This block is the lower of two that guide a height-adjustable carriage on a pair of vertical 25 mm shafts, 52 mm to each side of its middle; 30 are made a year. From the middle of its underside, it holds a ball bush 40 mm in diameter and 58 long on each shaft, located by a screw from behind at half height, and on the middle axis a pressed-in bush of 39 mm outside diameter and 30 length, flush with the top, through which a 35 mm skirt slides at every step. Side arms lie against its ends at 86.65 mm, each with two M8 screws at (−21, 15) and (21, 44) mm forward and up; the block may reach 43 mm to the rear and 75 to the front, and each ball bush brings up to 1.4 kN fore and aft.

Three parallel bores and four faces call for milling from a block, here 6061-T6, 60 × 173.3 × 58 mm. The height equals the ball bush's length, so the bush is held over all of it.

The outer seats are 40.02 mm. The bushes slide in, and an M5 screw from the rear locates each. The middle seat is a 39 mm through bore for the press fit, which lets all three be cut from one side.

The walls are 10 mm in front of and behind the ball bushes and 12.5 mm between the seats.

The M8 threads are 15 mm deep and drilled to 17.5. In line with a bush they would break into its bore, which leaves only 14.6 mm there. At 21 mm off the middle they pass beside it.

The model, in build123d:

```python
"""Lower carriage block."""

from build123d import *

def grid(xs, ys):
    return [(x, y) for x in xs for y in ys]


def both(size):
    return -size, size


PLATE_13 = 12.7
LEAD_IN = 0.4  # chamfer of seats and shaft ends
SLIP = 0.02  # play of ball bushes and floating bearings (H7)
SIDES = (-1, 1)
PITCH = {3: 0.5, 4: 0.7, 5: 0.8, 6: 1, 8: 1.25, 10: 1.5, 12: 1.75, 16: 2}
ARM_Y = 93
GUIDE_Y = 52
GUIDE_BUSH = (25.05, 40, 58)
ARM_T = PLATE_13
CARRIAGE_W = 60
ARM_IN = ARM_Y - ARM_T / 2
CARRIAGE_BOLTS = [(-21, 15), (21, 44)]
PELVIS_BUSH = (35.08, 39, 30)
X, Y, Z = Vector(1, 0, 0), Vector(0, 1, 0), Vector(0, 0, 1)
CUT = Mode.SUBTRACT


def block(x0, x1, y0, y1, z0, z1, mode=Mode.ADD):
    with Locations(((x0 + x1) / 2, (y0 + y1) / 2, (z0 + z1) / 2)):
        Box(abs(x1 - x0), abs(y1 - y0), abs(z1 - z0), mode=mode)


def bosses(d, points, along, length, mode=Mode.ADD):
    with Locations(*[Plane(p, z_dir=along) for p in points]):
        Cylinder(d / 2, length, align=(Align.CENTER, Align.CENTER, Align.MIN), mode=mode)


def holes(d, points, along, depth):
    bosses(d, points, along, depth, CUT)


def blind_threads(m, points, along, depth):
    """Tapped to depth, and drilled two pitches deeper."""
    holes(m, points, along, depth)
    holes(round(m - PITCH[m], 1), points, along, depth + 2 * PITCH[m])


def countersinks(d, points, along, depth):
    with Locations(*[Plane(p, z_dir=along) for p in points]):
        Cone(d / 2, d / 2 - depth, depth, align=(Align.CENTER, Align.CENTER, Align.MIN), mode=CUT)


def seats(d, points, along, depth):
    """Through bores that fit, with a lead-in at each mouth."""
    holes(d, points, along, depth)
    countersinks(d + 2 * LEAD_IN, points, along, LEAD_IN)
    countersinks(d + 2 * LEAD_IN, [Vector(p) + along * depth for p in points], -along, LEAD_IN)


def carriage_block():
    """The ball bushes slide into seats of H7, and a screw locates each."""
    height = GUIDE_BUSH[2]
    block(*both(CARRIAGE_W / 2), *both(ARM_IN), 0, height)
    seats(GUIDE_BUSH[1] + SLIP, grid([0], both(GUIDE_Y)), Z, height)
    holes(5, [(-CARRIAGE_W / 2, y, height / 2) for y in both(GUIDE_Y)], X, CARRIAGE_W / 2)
    for s in SIDES:
        blind_threads(8, [(x, s * ARM_IN, z) for x, z in CARRIAGE_BOLTS], Y * -s, 15)


with BuildPart() as part:
    carriage_block()
    seats(PELVIS_BUSH[1], [(0, 0)], Z, GUIDE_BUSH[2])

result = part.part
```
